This part closes the motor space of a robot joint and holds the motor shaft's rear bearing. Datum: its seat on the housing, z toward the rear.

- Housing: 115.05 mm bore below the seat, 142 mm above; four M4 screws on a 127.5 mm circle from 45°.
- Bearing 25 × 37 × 7, thrust both ways, clamped by a plate at z = 8.15 with three M3 on a 47 mm circle from 75°.
- Below: a 40 mm clutch shim turns up to z = −2.6, and a 36 mm circlip up to z = −1.1.
- Brake solenoid, M10, at radius 28.5, 30°; its pin takes 200 N sideways.
- On top, at z = 8: M4 posts at radius 58 (35, 180, 325°); M3 spacers at radius 40 (90, 210, 330°); encoder head, M2 at (±7.5, −23); heat block, M3 at (−12, 26.5) and (−4, 26.5), bringing 15 W.
- Motor leads in a 16 mm bush at radius 43, 150°. Through wires pass outside x = 60.
- Sealed interior; 2,000 a year.

Everything here refers to the bearing, so the bearing seat and the housing pilot are turned, and the hole pattern is milled. I choose 6061-T6: it carries the 15 W on to the housing and takes fine threads. Inside a sealed joint it needs no coating.

The pilot is 115.03 mm, only 0.02 mm under its bore, because it centres the motor shaft. It is 3 mm deep. The flange above is 140 mm across and 8 mm thick.

The bearing drops in from the rear onto a 1.5 mm lip with a 34.2 mm opening. Its seat lets the outer ring stand 0.15 mm proud, so the clamping plate bears on the ring and not on the carrier. That holds thrust both ways. Under the lip the bore opens to 42.5 mm, clear of the 40 mm shim.

All threads but the encoder head's go right through, which gives the solenoid 11 mm of hold against the pin's side force. One side is cut flat at x = 60 for the through wires.

The M4 post threads, at radius 58, break out through the pilot's edge at 57.5 and notch it about 4 mm wide. A blind thread for the posts' 6 mm studs would need a hole nearly 9 mm deep, and the flange has 8. A burr there can jam a pilot with 0.01 mm of room a side, or hold the flange off the housing. So the pilot and the flange's underside are finish-turned after tapping, and the notches are deburred.

The encoder head's two M2 threads would be 11 mm deep if they went through, 5.5 times their diameter, where so small a tap breaks easily. Their screws enter 4 mm, so they get 6 mm of thread from the top; only the 1.6 mm drilled hole goes through.

CAD program (CadQuery, mm):

```python
"""Shoulder carrier. Its seat on the housing, z = 0 in the brief, lies at z = 24 here."""

import math
import cadquery as cq

CLEAR = {2: 2.4, 2.5: 2.9, 3: 3.4, 4: 4.5, 5: 5.5, 6: 6.6, 8: 9, 10: 11}
CLOSE = 0.01  # off a pilot or seat that centres the wave generator or an encoder: h5 in H6, gauged
BOND = 0.05  # glue gap, on the diameter
LEAD_IN = 0.5


def polar(radius, angle):
    return radius * math.cos(math.radians(angle)), radius * math.sin(math.radians(angle))


def bolt_circle(d, count, first=0):
    return tuple(polar(d / 2, first + k * 360 / count) for k in range(count))


BEARING_D, BEARING_WIDTH = 37, 7
CLUTCH_SHIM = 40
STAR = 61
PIN_RADIUS = 28.5
SOLENOID_THREAD = 10
RING = 38
RETAINER_CIRCLE, RETAINER_SCREW, RETAINER_AT = 47, 3, 75
CARRIER_THICK, CARRIER_SCREW = 8, 4
LEADS_AT, LEAD_HOLE = 150, 16
BOARD_D = 100
SPACER, SPACER_CIRCLE = 3, 80
POST = 4

SPIGOT = 3  # depth of pilots
STATOR_RIM = 2
BEARING_LIP = 1.5
BEARING_PROUD = 0.15
RETAINER_LAP = 1.4
SOLENOID_AT, READER_AT, SPACERS_AT = 30, 270, 90
LEAD_CLEAR = 3
READER = (7, 10, 13)
READER_EARS = 15
READER_GAP = 0.5
READER_SCREW = 2
READER_CORE = 1.6  # tap drill
READER_THREAD = 6  # the screws enter 4
BRIDGE_X = -8
BRIDGE_WIDTH = 16
BRIDGE_SCREW = 3
BRIDGE_SCREWS_AT = 26.5
BRIDGE_SPOTS = tuple((BRIDGE_X + side * BRIDGE_WIDTH / 4, BRIDGE_SCREWS_AT) for side in (-1, 1))

# z runs along the axis toward the cap, x toward the side face; the origin is where the two axes cross.
ROOM = 142  # bore behind the motor
DECK = 24  # seat of the rear carrier
POST_CIRCLE, POST_ANGLES = 116, (35, 180, 325)
MOTOR_D = 115

under = DECK - SPIGOT  # the carrier's underside
carrier = DECK + CARRIER_THICK
rear_bearing = carrier + BEARING_PROUD - BEARING_WIDTH
wire_way = MOTOR_D / 2 + 2.5
lead_radius = max((min(MOTOR_D - STATOR_RIM, BOARD_D + 2) - LEAD_HOLE) / 2, STAR / 2 + LEAD_CLEAR)
deck_spots = bolt_circle((MOTOR_D + ROOM) / 2 - 1, 4, 45)
post_spots = [polar(POST_CIRCLE / 2, a) for a in POST_ANGLES]

# Places of the encoder head's two threads
reader_radius = RING / 2 + READER_GAP + READER[0] / 2
reader_spots = [
    (cq.Location((0, 0, 0), (0, 0, 1), READER_AT) * cq.Location((reader_radius, side * READER_EARS / 2, 0))).toTuple()[0][:2]
    for side in (-1, 1)
]

pilot = (MOTOR_D + BOND - 2 * CLOSE) / 2
rim = ROOM / 2 - 1
seat = BEARING_D / 2
lip = seat - RETAINER_LAP
room = CLUTCH_SHIM / 2 + 1.25
roof = rear_bearing - BEARING_LIP
ease = 0.3

carrier_profile = [
    (room, under + ease), (room + ease, under),
    (pilot - LEAD_IN, under), (pilot, under + LEAD_IN),
    (pilot, DECK),
    (rim - ease, DECK), (rim, DECK + ease),
    (rim, carrier - ease), (rim - ease, carrier),
    (seat + ease, carrier), (seat, carrier - ease),
    (seat, rear_bearing), (lip, rear_bearing), (lip, roof), (room, roof),
]

part = cq.Workplane("XZ").polyline(carrier_profile).close().revolve(360, (0, 0, 0), (0, 1, 0))

# the wires climb past this flat
part = part.cut(cq.Workplane("YZ", origin=(wire_way, 0, 0)).rect(2 * ROOM, 2 * ROOM).extrude(ROOM))

result = (
    part.copyWorkplane(cq.Workplane("XY", origin=(0, 0, carrier)))
    .pushPoints(deck_spots).hole(CLEAR[CARRIER_SCREW])
    .pushPoints([polar(lead_radius, LEADS_AT)]).hole(LEAD_HOLE)
    # through threads: cap posts, board spacers, bearing retainer, brake solenoid, heat bridge
    .pushPoints(post_spots).hole(POST)  # the posts' notch the pilot, which is finish-turned after tapping
    .pushPoints(bolt_circle(SPACER_CIRCLE, 3, SPACERS_AT)).hole(SPACER)
    .pushPoints(bolt_circle(RETAINER_CIRCLE, 3, RETAINER_AT)).hole(RETAINER_SCREW)
    .pushPoints([polar(PIN_RADIUS, SOLENOID_AT)]).hole(SOLENOID_THREAD)
    .pushPoints(BRIDGE_SPOTS).hole(BRIDGE_SCREW)
    .pushPoints(reader_spots).hole(READER_CORE)
    .pushPoints(reader_spots).hole(READER_SCREW, READER_THREAD)  # short, to spare so small a tap
)
```
